A motor's rear ball bearing, 47 outside and 14 wide, has to slide lengthwise in an aluminium housing without growing loose when hot. We want a sleeve between the two.

From the open face, z = 0, the housing is bored 52.00 to a flat wall at z 16. Its hub round this bore is 61 outside. The bearing enters from the open face and sits from z 0 to 14; a wave spring, 46.4 outside, fills the rest and pushes on its outer ring. The sleeve must stay fixed in the housing.

Radial load is 497 N. The parts run up to 80 K above the room. The housing can go back on a lathe after the sleeve is in. 60,000 a year.

Directly in aluminium, the bearing's seat would open by 47 x 80 x 11e-6 = 0.04 mm when hot, which triples its cold play of 0.02. A steel sleeve grows with the bearing; only its easing press fit opens it, by an estimated 0.02.

The sleeve is turned from C45 tube, 52.09 outside for a 0.09 press fit. At 80 K the housing outgrows it by 0.046, so about 0.04 of the press is left. The last millimetre outside tapers to 51.2 and leads it into the bore.

Its wall is 2.5 mm and its length 16, the full depth, so the spring also works inside steel. Pressing closes the bore; the final 47.02 is therefore cut with the sleeve in the housing. At the inner end the bore opens by 0.3 a side, where the boring tool runs out. The mouth has a 0.5 chamfer for the bearing.

CAD program (FreeCAD, mm):

```python
"""Bearing liner. Its open end lies at z = 0; WALL_Z and REAR_BEARING_Z count from the motor's mounting face, and only their difference is used."""

import FreeCAD as App
import Part
from FreeCAD import Vector

LEAD_IN = 0.5
WALL_Z = 92
REAR_BEARING, REAR_BEARING_Z = (20, 47, 14), 76  # 6204
BEARING_PLAY = 0.02
LINER_D, LINER_PRESS = 52, 0.09  # the press fit closes the liner's bore, so it is finish-bored in the housing


def section(*points):
    """Half section for a revolve, from (radius, z)."""
    corners = [Vector(r, 0, z) for r, z in points]
    return Part.Face(Part.makePolygon(corners + corners[:1]))


LINER_L = WALL_Z - REAR_BEARING_Z
LINER_OUTSIDE = [(LINER_D / 2 - 0.4, LINER_L), ((LINER_D + LINER_PRESS) / 2, LINER_L - 1), ((LINER_D + LINER_PRESS) / 2, 0)]
LINER_BORE = REAR_BEARING[1] + BEARING_PLAY
LINER_INSIDE = [(REAR_BEARING[1] / 2 + LEAD_IN, 0), (LINER_BORE / 2, LEAD_IN), (LINER_BORE / 2, LINER_L - 1), (LINER_BORE / 2 + 0.3, LINER_L)]  # with a run-out for the boring tool

liner = section(*LINER_OUTSIDE, *LINER_INSIDE).revolve(Vector(0, 0, 0), Vector(0, 0, 1), 360)

result = liner
Part.show(result)
```
